We need the large wheel of a toothed-belt stage that drives a robot's hollow roll-axis reducer.

- Belt: HTD 5M, 9 mm wide. The motor's pulley has 30 teeth and flanges. The stage must reduce by 1.2.
- The reducer's input hub is 42 mm outside with a 28 mm bore and has six M3 threads, 8 mm deep, on 35 mm in its end face.
- Belt centreline: 7.5 mm beyond that end face.
- A 26 mm tube with cables passes through the centre and turns slowly with the reducer's output.
- A guard with a cable grommet leaves 16 mm beyond the hub's end.
- Up to 4,000 rpm, about 3 N m at peak.
- The belt goes on from the free end, with only 4 mm of slack at the motor.
- 300 a year.

A ratio of 1.2 on 30 teeth gives 36 teeth, or 56.2 mm over the teeth. No stock pulley has this hollow, screwed-on hub, so it is turned from 6061-T6 and its grooves are milled. At 3 N m the belt pulls only 3 / 0.0286 = 105 N, well within aluminium.

The pulley has no flanges. The motor's pulley already guides the belt, and without flanges here the belt slides on with the little slack there is. The toothed face is 12 mm wide for the 9 mm belt.

A 3 mm recess fits over the 42 mm hub and centres the wheel. Six M3 screws pass through the 10 mm web, and their heads lie in a 3.5 mm recess, below the end face and clear of the guard. The 28 mm bore leaves 1 mm round the cable tube. The 50 mm shoulder lies just below the groove bottoms, so the cutter runs out freely.

The part in CadQuery (millimetres):

```python
"""J4 pulley. z = 0 is the mouth of the recess; the hub's end face lies at z = 3, and +z points to the free end."""

import math
import cadquery as cq

LEAD = 0.5  # lead-in of seats and pilots
PILOT = 3  # depth of a pilot's recess
CLEAR = {3: 3.4, 4: 4.5, 5: 5.5, 6: 6.6, 8: 9, 10: 11, 16: 18}
WAVE_HUB_D = 42
WAVE_BORE = 28
WAVE_HUB_BOLTS = (3, 35, 6)  # m, pcd, count
BELT_PITCH = 5
BELT_LAND = 0.57
GROOVE_R, GROOVE_DEPTH = 1.6, 2.2
J4_PULLEY_TEETH, J4_PULLEY_FACE, J4_PULLEY_HUB_D, J4_PULLEY_HUB, J4_PULLEY_SINK = 36, 12, 50, 4.5, 3.5


def pulley_radius(teeth):
    """Over the teeth."""
    return teeth * BELT_PITCH / (2 * math.pi) - BELT_LAND


def grooves(teeth, z0, width):
    return (
        cq.Workplane("XY", origin=(0, 0, z0))
        .polarArray(pulley_radius(teeth) - GROOVE_DEPTH + 2 * GROOVE_R, 0, 360, teeth)
        .slot2D(4 * GROOVE_R, 2 * GROOVE_R)
        .extrude(width)
    )


def clear(pattern, depth):
    """Clearance holes."""
    m, pcd, count = pattern
    return cq.Workplane("XY").polarArray(pcd / 2, 0, 360, count).circle(CLEAR[m] / 2).extrude(depth)


J4_PULLEY_WIDTH = J4_PULLEY_HUB + J4_PULLEY_FACE
J4_PULLEY_PROFILE = [
    (WAVE_BORE / 2, PILOT),
    (WAVE_HUB_D / 2, PILOT),
    (WAVE_HUB_D / 2, LEAD),
    (WAVE_HUB_D / 2 + LEAD, 0),
    (J4_PULLEY_HUB_D / 2 - LEAD, 0),
    (J4_PULLEY_HUB_D / 2, LEAD),
    (J4_PULLEY_HUB_D / 2, J4_PULLEY_HUB),
    (pulley_radius(J4_PULLEY_TEETH), J4_PULLEY_HUB),
    (pulley_radius(J4_PULLEY_TEETH), J4_PULLEY_WIDTH),
    (WAVE_HUB_D / 2 + LEAD, J4_PULLEY_WIDTH),
    (WAVE_HUB_D / 2, J4_PULLEY_WIDTH - LEAD),
    (WAVE_HUB_D / 2, J4_PULLEY_WIDTH - J4_PULLEY_SINK),
    (WAVE_BORE / 2 + LEAD, J4_PULLEY_WIDTH - J4_PULLEY_SINK),
    (WAVE_BORE / 2, J4_PULLEY_WIDTH - J4_PULLEY_SINK - LEAD),
]

pulley = (
    cq.Workplane("XZ")
    .polyline(J4_PULLEY_PROFILE)
    .close()
    .revolve(360, (0, 0), (0, 1))
    .cut(grooves(J4_PULLEY_TEETH, J4_PULLEY_HUB, J4_PULLEY_FACE))
    .cut(clear(WAVE_HUB_BOLTS, J4_PULLEY_WIDTH))
)

result = pulley
```
